A robot's elbow turns in a fork. Its drive holds the near side; your part carries the far side and lets the cables through. We build 1,500 a year.

All distances run along the elbow axis from the fork's middle.

- Far tine: from 62.5 to 72, with an 82 mm bore and six M4 threads through it on a 92 mm circle. A recess of Ø103, 2 mm deep with its floor at 72, surrounds them on the outer face.
- Bearing: 60 × 78 × 10, pressed into the elbow from 51 to 61. The drive fixes the elbow endways, so this side must not.
- Cables: a bundle of about 12 mm comes up outside the tine, bends in through the axis and flexes with the joint. Leave it at least 45 mm, and nothing sharp.

The elbow is already in the fork when this piece goes in from outside. Worst load: an estimated 9.5 kN across the axis when the elbow hits its end stop.

It is a flanged tube, turned from C45 and drilled. Every diameter shrinks toward the inner end, so it slides in from outside after the elbow is in place.

The flange is Ø101 × 4 mm with six clearance holes. A spigot with 0.04 mm of play fills the 82 mm bore through the tine's full 9.5 mm, so the bore takes the side load and the M4 screws only clamp.

The journal is 0.03 mm under 60 mm, and its shoulder stops 0.3 mm short of the inner ring. The bearing can thus float, and the drive alone locates the elbow.

The bore is 52 mm, which leaves a 4 mm wall in the journal. In a stop hit the mean shear there is 9,500 N / 704 mm² = 13.5 MPa, which is low for this steel. The outer mouth has a 6 mm chamfer and the inner one 1.5 mm, so the cables bend over no square edge.

The model, in CadQuery:

```python
"""J3 trunnion."""

import cadquery as cq

LEAD_IN = 0.5
PILOT_PLAY = 0.04  # comes off each spigot
SLIDE = 0.03  # comes off a journal on which a bearing floats, g6
FLOAT = 0.3  # end play of a far-side bearing; the reducer locates the joint
CLEARANCE = {3: 3.4, 4: 4.5, 5: 5.5, 6: 6.6, 8: 9.0}
BEARINGS = {"61824": (120, 150, 16), "61812": (60, 78, 10), "61810": (50, 65, 7), "6800": (10, 19, 5), "698": (8, 19, 6)}
FORK_IN = 62.5
FORK_FLOOR = 72
TRUNNION_D, TRUNNION_PILOT, TRUNNION_RING = 101, 82, (4, 6, 92)
ELBOW_HALF = 61


def spigot(d, play=PILOT_PLAY):
    """The radius that goes into a bore."""
    return (d - play) / 2


def j3_trunnion():  # z = 0 under the flange, on the recess floor 72 from the fork's middle; z points outward
    bore, _, width = BEARINGS["61812"]
    end, shoulder, inner = ELBOW_HALF - width - FORK_FLOOR, ELBOW_HALF + FLOAT - FORK_FLOOR, FORK_IN - FORK_FLOOR
    journal, pilot, rim = (bore - SLIDE) / 2, spigot(TRUNNION_PILOT), TRUNNION_D / 2
    screw, count, circle = TRUNNION_RING
    profile = [
        (journal - LEAD_IN, end),
        (journal, end + LEAD_IN),
        (journal, shoulder),
        (bore / 2 + 2, shoulder),
        (bore / 2 + 2, inner),
        (pilot - LEAD_IN, inner),
        (pilot, inner + LEAD_IN),
        (pilot, 0),
        (rim, 0),
        (rim, 4 - LEAD_IN),
        (rim - LEAD_IN, 4),
        (26 + 6, 4),
        (26, 4 - 6),
        (26, end + 1.5),
        (26 + 1.5, end),
    ]
    return (
        cq.Workplane("XZ")
        .polyline(profile)
        .close()
        .revolve(360, (0, 0), (0, 1))
        .faces(">Z")
        .workplane(origin=(0, 0, 4))
        .polarArray(circle / 2, 0, 360, count)
        .hole(CLEARANCE[screw])
    )


result = j3_trunnion()
```
